Front shell of an LC fibre plug. Sizes in mm; z runs back from the nose face.
- Port: outside 4.47 square, corners R0.4, nose bore 3.1. Catch face at z 8.6, 4.3 wide, reaching 4.6 over the axis. It must spring clear when pressed.
- Ferrule hub: 1.9 nose, 45° cone from z 3.45, then a flange 2.4 ±0.01 square with corners on a 3.25 circle, ending at z 5.0. Centre it at rest. Pushed back 0.5, it floats about 0.1 each way toward the latch and turns 2° at most, nominally.
- Rear body, pushed in from behind: stem 3.4 across; two side barbs 2.0 wide, 2.2 over the axis, rear faces at z 8.8; keys 1.7 wide (latch side) and 2.3 (opposite) from z 4.1; shoulder at z 11.0.
- Trigger: underside slopes from 7.35 over the axis at z 12.3 to 5.4 at z 14.4.
- Loads: 46 N on the catch; 76 N on the barbs.
- 500 matings; 500,000 a year.

The shell has to be stiff, hold its size and still carry a spring arm, so it is injection-moulded in acetal, with two halves and two core slides.

The hub's pocket is 2.47 across the keying flats. The flange's flats are 2.19 long, so 0.07 of play turns it 1.9°. The other way the pocket is 2.7, but its round corners hold the float to about 0.1. A cone ahead of it centres the hub.

A 3.45 rear bore takes the stem and leaves walls of about 0.5. Slits 1.8 and 2.4 wide run from z 3.9 to the rear: they take the keys and let the sides spread over the barbs. The windows end at z 8.8, and the 10.8 length leaves 0.2 of overtravel for the snap.

The latch is rooted near the nose, 2.3 wide and about 0.7 thick ahead of its ears. Its round tip lies under the trigger's slope. The arm's stress at 46 N is estimated at 41 MPa against a yield of 65, to be tested. The gate sits in a flat sunk 0.3 opposite the latch.

The model, in CadQuery:

```python
"""LC housing."""

from math import radians, tan
import cadquery as cq

DRAFT = 0.5
SLOPE = tan(radians(DRAFT))
END_PLAY = 0.2
KEY_PLAY, FLOAT, LEAD = 0.07, 0.15, 0.55  # across the keys of the angled tips; each side of a hub, toward latch or key; funnel of its pocket
MATED = 0.5  # how far the opposite ferrule pushes a hub back
GATE_W, GATE_DEPTH = 1.2, 0.3  # flat that sinks a gate's stub below a sliding face
EDGE = 0.15
LC_SIDE, LC_CORNER, LC_NOSE_D, LC_CATCH, LC_EARS_W = 4.47, 0.4, 3.1, 8.6, 4.3
LC_SEAM = 10.8
LC_WINDOW_W, LC_WINDOW_START, LC_WINDOW_END = 2.2, 7.2, 8.8  # the barb fills the window's rear end
LATCH_W = 2.3
LATCH = [(-2, 1.3), (-3.5, 1.3, 0.5), (-3.5, 2.6, 3), (-4.05, 6.6, 1.5), (-4.75, 7.7, 0.8), (-5.8, 11.9, 0.5), (-6.8, 12.2, 0.3), (-6.8, 12.9, 0.3),
         (-6, 13.2), (-5.3, 13.2), (-4.45, 11.6), (-3.7, LC_CATCH), (-2.85, 3.7, 4), (-2.65, 2.6, 0.3), (-LC_SIDE / 2, 2.6, 0.15), (-LC_SIDE / 2, 3), (-2, 3)]
EARS = [(-3.35, 6.7), (-3.5, 6.7), (-4.6, 7.9, 0.5), (-4.6, LC_CATCH), (-3.7, LC_CATCH)]
LC_NOSE_DEPTH = 3.0
LC_STROKE = 1.15
LC_BORE_D = 3.45
LC_SLITS = ((-1, 1.8), (1, 2.4))  # side and width: the wide key butts on the narrow slit, so the trigger can only face the latch
LC_HUB_START, LC_HUB_D, LC_SEAT, LC_FLANGE_AF, LC_FLANGE_D, LC_FLANGE_END, LC_TAIL_D, LC_HUB_END = 3.1, 1.9, 3.45, 2.4, 3.25, 5.0, 2.2, 8.0
LC_STOP = LC_FLANGE_END + LC_STROKE
LC_SLIT_START = 3.9
LC_GATE = LC_SLIT_START - GATE_W / 2
SC_H = 8.95


def outline(points, plane="XZ"):
    """A closed outline; a third number rounds that corner."""
    corners = [point[:2] for point in points]
    sketch = cq.Sketch().polygon([*corners, corners[0]])
    for u, v, radius in (point for point in points if len(point) == 3):
        sketch = sketch.vertices(cq.selectors.NearestToPointSelector((u, v, 0))).fillet(radius).reset()
    return cq.Workplane(plane).placeSketch(sketch)


def section(steps):
    """Half section of a round piece, from (diameter, z) pairs."""
    return outline([(d / 2, z) for d, z in steps])


def round_solid(steps):
    """A solid of revolution under (diameter, z) pairs."""
    return section([(0, steps[0][1]), *steps, (0, steps[-1][1])]).revolve(360, (0, 0, 0), (0, 1, 0))


def hub_pocket(floor, hole_d, seat, af, bore, step):
    """A cone centres the hub at rest; flats on +-y, parallel up to where it is mated, key it while it floats along x; a funnel turns it into line."""
    def cone(d):
        return d, seat[1] + (d - seat[0]) / 2

    land = cone(bore)[1]
    draft = 2 * SLOPE * (step - LEAD - land - MATED)
    wires = [
        cq.Workplane(origin=(0, 0, z)).rect(af + 2 * FLOAT + more, af + KEY_PLAY + more).val()
        for z, more in ((floor, 0), (land + MATED, 0), (step - LEAD, draft), (step, bore - af))
    ]
    pocket = cq.Workplane(obj=cq.Solid.makeLoft(wires, True))
    return pocket.intersect(round_solid([(hole_d, floor), cone(hole_d), cone(bore), (bore + 2 * SLOPE * (step - land), step)]))


def gate_flat(x, z):
    return cq.Workplane(origin=(x, 0, z)).box(2 * GATE_DEPTH, SC_H, GATE_W)


def slit(width, start, end, radius=0.3):
    """A drafted slit's outline, seen along x."""
    mouth = width / 2 + SLOPE * abs(end - start)
    return outline([(-width / 2, start, radius), (width / 2, start, radius), (mouth, end), (-mouth, end)], "YZ")


LC_HUB = [(LC_HUB_D, LC_HUB_START), (LC_HUB_D, LC_SEAT), (LC_FLANGE_D, LC_SEAT + (LC_FLANGE_D - LC_HUB_D) / 2), (LC_FLANGE_D, LC_FLANGE_END),
          (LC_TAIL_D, LC_FLANGE_END), (LC_TAIL_D, LC_HUB_END)]


def lc_housing_cores():
    """The nose bore; and the hub's pocket, the rear bore and the slits that let the sides spread over the barbs."""
    nose = round_solid([(LC_NOSE_D + 2 * EDGE, 0), (LC_NOSE_D, EDGE), (LC_NOSE_D, LC_NOSE_DEPTH)])
    step = LC_STOP - END_PLAY
    rear = hub_pocket(LC_NOSE_DEPTH, LC_HUB_D + 2 * FLOAT, LC_HUB[1], LC_FLANGE_AF, LC_BORE_D - 0.05, step)
    rear = rear.union(round_solid([(LC_BORE_D, step), (LC_BORE_D + 2 * SLOPE * (LC_SEAM - step), LC_SEAM)]))
    for side, width in LC_SLITS:
        rear = rear.union(slit(width, LC_SLIT_START, LC_SEAM).extrude(side * LC_SIDE / 2))
    return nose, rear


nose, rear = lc_housing_cores()

housing = (
    cq.Workplane()
    .box(LC_SIDE, LC_SIDE, LC_SEAM, centered=(True, True, False))
    .edges("|Z").fillet(LC_CORNER)
    .faces("<Z").edges().chamfer(0.2)
    .union(outline(LATCH).extrude(LATCH_W / 2, both=True))
    .union(outline(EARS).extrude(LC_EARS_W / 2, both=True))
    .cut(
        cq.Workplane(origin=(0, 0, (LC_WINDOW_START + LC_WINDOW_END) / 2))
        .box(LC_WINDOW_W, 2 * LC_SIDE, LC_WINDOW_END - LC_WINDOW_START)
    )
    .cut(nose)
    .cut(rear)
    .cut(gate_flat(LC_SIDE / 2, LC_GATE))
)

result = housing
```
